- Right upright of a stacker's fixed mast; a roller of the moving mast runs up and down inside it.
- Datum: lower end z = 0, outer side x = 0 (x inward), front y = 0.
- Roller: 88.4 mm diameter, between x = 17 and 47, axle at y = 59.5, travelling from z = 49 to 1,149. Its 16 mm wide side roller reaches to x = 15.15.
- Load at the top of travel: 15.3 kN fore and aft, with an equal opposite force 319 mm higher on an ear.
- The ear, 15 mm thick, stands on the upper end at z = 1,423, flush with x = 0.
- Welded neighbours: foot plate below; body wall and tie plate on the front; a tab on the outer side at z = 879 to 884.
- A guard takes M6 screws in the front at x = 7.5, z = 923 and 1,223.
- Cable clips take M6 screws in the outer side at y = 32, z = 923, 1,103 and 1,263.
- 200 a year, indoors.

A roller that pushes both ways needs two facing tracks and a web for its side roller, so the upright is a C of rolled mast section in weldable S355, sawn to 1,423 mm.

The section is 119 x 50 mm with 15 mm walls. That leaves 89 mm between the tracks, 0.6 mm more than the roller. The two opposed forces bend it with 15.3 kN x 319 mm = 4.9 kN m. Over a section modulus of 83,450 mm³ this is 58 MPa.

The guard's threads go into the front in line with the web. They are drilled 14 mm deep, and beside the web the 15 mm flange would leave only 1 mm before the track. The clips' holes pass through the web at y = 32, well clear of the side roller's path from 51.5 to 67.5. The tracks are masked when the mast is coated, because paint would eat up the play.

The part in FreeCAD (millimetres):

```python
"""Right channel. Here y is the brief's x, and x runs backward from the middle of the section, so that the front is at x = -59.5."""

import FreeCAD as App
import Part
from FreeCAD import Vector

PITCH = {3: 0.5, 4: 0.7, 5: 0.8, 6: 1, 8: 1.25, 10: 1.5, 12: 1.75, 16: 2, 20: 2.5}  # metric coarse threads


def grid(xs, ys):
    return [(x, y) for x in xs for y in ys]


LEG_H = 60
LEG_Z = 22
LEG_TOP = LEG_Z + LEG_H
MAST_Y, CHANNEL_W, CHANNEL_H, CHANNEL_WALL = 660, 119, 50, 15  # 0.6 of play for the rollers
OUTER_X = 331
OUTER_Y = MAST_Y + CHANNEL_W / 2
FOOT_T = 15
MAST_FOOT = LEG_TOP + FOOT_T
OUTER_TOP = 1520
GUARD_SCREWS = grid((OUTER_X - CHANNEL_WALL / 2, CHANNEL_WALL / 2 - OUTER_X), (1020, 1320))
CLIP_Y = 692
CLIP_Z = (1020, 1200, 1360)


def bores(shape, d, depth, points, direction):
    for point in points:
        shape = shape.cut(Part.makeCylinder(d / 2, depth, point, direction))
    return shape


def blind_threads(shape, d, depth, points, direction):
    """Tapped holes that go down from a plane, drilled three pitches deeper than their thread."""
    shape = bores(shape, d, depth, points, direction)
    return bores(shape, round(d - PITCH[d], 1), depth + 3 * PITCH[d], points, direction)


def channel(length):
    """Stands on the origin with its back on y = 0, open toward +y."""
    outside = Part.makeBox(CHANNEL_W, CHANNEL_H, length, Vector(-CHANNEL_W / 2, 0, 0))
    inside = Part.makeBox(
        CHANNEL_W - 2 * CHANNEL_WALL,
        CHANNEL_H - CHANNEL_WALL,
        length,
        Vector(CHANNEL_WALL - CHANNEL_W / 2, CHANNEL_WALL, 0),
    )
    return outside.cut(inside)


hand = 1

rail = channel(OUTER_TOP - MAST_FOOT)
screws = [Vector(-hand * CHANNEL_W / 2, OUTER_X - x, z - MAST_FOOT) for x, z in GUARD_SCREWS if x > 0]
rail = blind_threads(rail, 6, 11, screws, Vector(hand, 0, 0))
if hand > 0:
    clips = [Vector(CLIP_Y - OUTER_Y, 0, z - MAST_FOOT) for z in CLIP_Z]
    rail = bores(rail, 6, CHANNEL_WALL, clips, Vector(0, 1, 0))

result = rail
Part.show(result)
```
